- Carries one pole's current in a 400 A main breaker and warms the bimetal that trips on overload. It must give about 17 W at 400 A, whether cold or hot.
- Datum: x from the shunt's joint face, z from the load terminal's underside, y from the pole's middle.
- Shunt: copper pad 24 mm wide on the plane x = 0, from z = 6 to 18.
- Load terminal: copper bar 30 mm wide, lying on the part from x = 27.
- Bimetal: foot at z = 0 from x = 9 to 23, with two 3 mm rivets at x = 17, y = ±6. They also hold a bracket below, whose cheeks stand 33 mm apart.
- Magnet yoke: 3 mm floor under the part, one 3 mm rivet at x = 37, y = 0.
- Room: case wall at x = 48, case floor at z = -11.
- Runs at about 105 °C. 6,000 a year.

The heat sets the resistance: 17 W / 400² is about 106 µΩ. Between the shunt's pad and the load terminal the current has only about 30 mm of path. Manganin at 0.43 µΩ·m and 30 × 4 mm gives 0.43 × 0.030 / 120 = 108 µΩ. Copper of the same shape would give under 1 W. Manganin's resistance also hardly changes with temperature, so the heat follows the current alone.

The part is an L, cut and bent from flat bar with an inside radius of 4 mm. The upright leg, 22 mm high, takes the shunt on its outer face. The 47 mm foot carries the bimetal directly on the heated length, then laps the load terminal by 20 mm.

The 30 mm width matches the terminal and leaves 1.5 mm to each cheek of the bracket. Three 3.1 mm holes pass the rivets and are drilled in a jig. The metal stays bare, because shunt and terminal are brazed on.

CAD program (build123d, mm):

```python
"""Heater. Carries the pole's current from the shunt to the load terminal, under the bimetal's foot: 110 micro-ohm, 17 W at 400 A.
The origin is the breaker's, not the brief's datum, which lies here at x = 60, y = 0, z = 21."""

import math
from build123d import *

PLAY = 0.2  # the rivets' holes are wider than the rivets by half of this
RAIL_TOP = 30
BUS_TOP = 59
PAN_T = 2.5
LINER_T = 0.5
MAIN_Z = RAIL_TOP + PAN_T + LINER_T
BAR_W, BAR_T, BAR_TOP = 30, 5, BUS_TOP - MAIN_Z
BAR_UNDER = BAR_TOP - BAR_T
HEATER_X, HEATER_T, HEATER_TOP = (60, 107), 4, 39
HEATER_UNDER = BAR_UNDER - HEATER_T
BIMETAL_RIVETS = [(77, -6), (77, 6)]
SMALL_RIVET = 3
SMALL_RIVET_HOLE = SMALL_RIVET + PLAY / 2
MAGNET_X = (87, 107)
MAGNET_RIVET_X = sum(MAGNET_X) / 2


def turned(point, angle, about=(0, 0)):
    """A point (x, z), given from a pivot, after the pivot has turned about +y."""
    c, s = math.cos(math.radians(angle)), math.sin(math.radians(angle))
    return (about[0] + point[0] * c + point[1] * s, about[1] - point[0] * s + point[1] * c)


def less(a, b):
    return (a[0] - b[0], a[1] - b[1])


def heading(a, b):
    return math.degrees(math.atan2(b[1] - a[1], b[0] - a[0]))


def slope(angle):
    return math.tan(math.radians(angle))


SIDES = (-1, 1)
CUT = Mode.SUBTRACT


def discs(plane, d, places):
    with BuildSketch(plane) as sketch:
        with Locations(*places):
            Circle(d / 2)
    return sketch.sketch


def strip(plane, start, way, moves, t):
    """The section of a bent strip. Its middle line leaves start at the angle way; a move is a length, or (angle to the left, inside radius)."""
    with BuildSketch(plane) as sketch:
        with BuildLine():
            tips = []
            for side in SIDES:
                angle = way
                first = at = turned((0, side * t / 2), -angle, start)
                for move in moves:
                    if isinstance(move, tuple):
                        centre = turned((0, math.copysign(move[1] + t / 2, move[0]) - side * t / 2), -angle, at)
                        half, to = (turned(less(at, centre), -move[0] * share, centre) for share in (0.5, 1))
                        ThreePointArc(at, half, to)
                        angle += move[0]
                    else:
                        to = turned((move, 0), -angle, at)
                        Line(at, to)
                    at = to
                tips.append((first, at))
            for pair in zip(*tips):
                Line(*pair)
        make_face()
    return sketch.sketch


def folds(points, t, radius):
    """The flats and bends of a strip whose middle line has these corners."""
    ways = [heading(a, b) for a, b in zip(points, points[1:])]
    bends = [0, *((b - a + 180) % 360 - 180 for a, b in zip(ways, ways[1:])), 0]
    setbacks = [(radius + t / 2) * slope(abs(bend) / 2) for bend in bends]
    moves = []
    for k in range(len(ways)):
        moves += [math.dist(points[k], points[k + 1]) - setbacks[k] - setbacks[k + 1], (bends[k + 1], radius)]
    return moves[:-1]


def folded(plane, points, t, radius=None):
    """A sheet section along the corners of its middle line, bent at one thickness unless a radius is given."""
    return strip(plane, points[0], heading(*points[:2]), folds(points, t, radius or t), t)


def heater_line():
    x, z = HEATER_X[0] + HEATER_T / 2, HEATER_UNDER + HEATER_T / 2
    return [(x, HEATER_TOP), (x, z), (HEATER_X[1], z)]


with BuildPart() as heater:
    extrude(folded(Plane.XZ, heater_line(), HEATER_T), BAR_W / 2, both=True)
    extrude(discs(Plane.XY.offset(HEATER_UNDER), SMALL_RIVET_HOLE, [*BIMETAL_RIVETS, (MAGNET_RIVET_X, 0)]), HEATER_T, mode=CUT)

result = heater.part
```
